- The hard inside of a small roller in an omni wheel; it turns freely on a fixed pin.
- 15,000 a year, so seconds of labour count.
- Datum: the middle of the pin.
- Pin: hardened steel, 2 across.
- Arms on both sides leave a gap of 19.5, centred on the datum. The roller may rub on them.
- A soft tread, 18.2 long and 12 across at its middle, is formed directly on this part. It must not creep sideways or touch the arms.
- Load 20 N, 800 to 1,040 turns a minute when the car does 0.5 m/s, without oil, on dusty classroom floors.

This part is bearing, thrust face and carrier for the tread at once. PA6 runs dry on hardened steel, and the average pressure is low: 20 / (2 x 19) = 0.5 MPa. At 15,000 a year it is moulded.

The core is 19 long, which leaves 0.25 to each arm. It stands 0.4 beyond the tread at both ends, so hard nylon rubs on the arms and the soft tread never does.

The bore is 2.25 at the middle and widens slightly toward both ends, because two core pins meet there. The mouths are flared, so the pin finds its way in.

Outside, the core is 6 across and tapers by 1.5 degrees from the rib to each end. A rib 7 across and 3 long keys the tread against creeping sideways. The mould parts and is gated at the rib, where the tread covers the marks.

The model, in build123d:

```python
"""Roller core."""

import math
from build123d import *

DRAFT = 1.5  # the mouldings' usual draft, in degrees
LEAN = math.tan(math.radians(DRAFT))
ROLLER_L = 19
CORE_D, CORE_RIB_D, CORE_RIB_L = 6, 7, 3
PIN_D = 2
PIN_PLAY = 0.25


def core_outline(length):
    """The roller core's outside from end to end: drafted from the middle, with a rib that keys the tread."""
    half = [(CORE_RIB_D / 2 - 0.1, CORE_RIB_L / 2), (CORE_D / 2, CORE_RIB_L / 2), (CORE_D / 2 - (length - CORE_RIB_L) / 2 * LEAN, length / 2)]
    return [(r, -z) for r, z in half[::-1]] + [(CORE_RIB_D / 2, 0)] + half


bore = (PIN_D + PIN_PLAY) / 2
mouth = [(bore + 0.4, ROLLER_L / 2), (bore + 0.1, ROLLER_L / 2 - 0.3)]  # the bore is drafted from the middle too
with BuildPart() as core:
    with BuildSketch(Plane.XZ):
        Polygon(*core_outline(ROLLER_L), *mouth, (bore, 0), *[(r, -z) for r, z in mouth[::-1]], align=None)
    revolve(axis=Axis.Z)

result = core.part
```
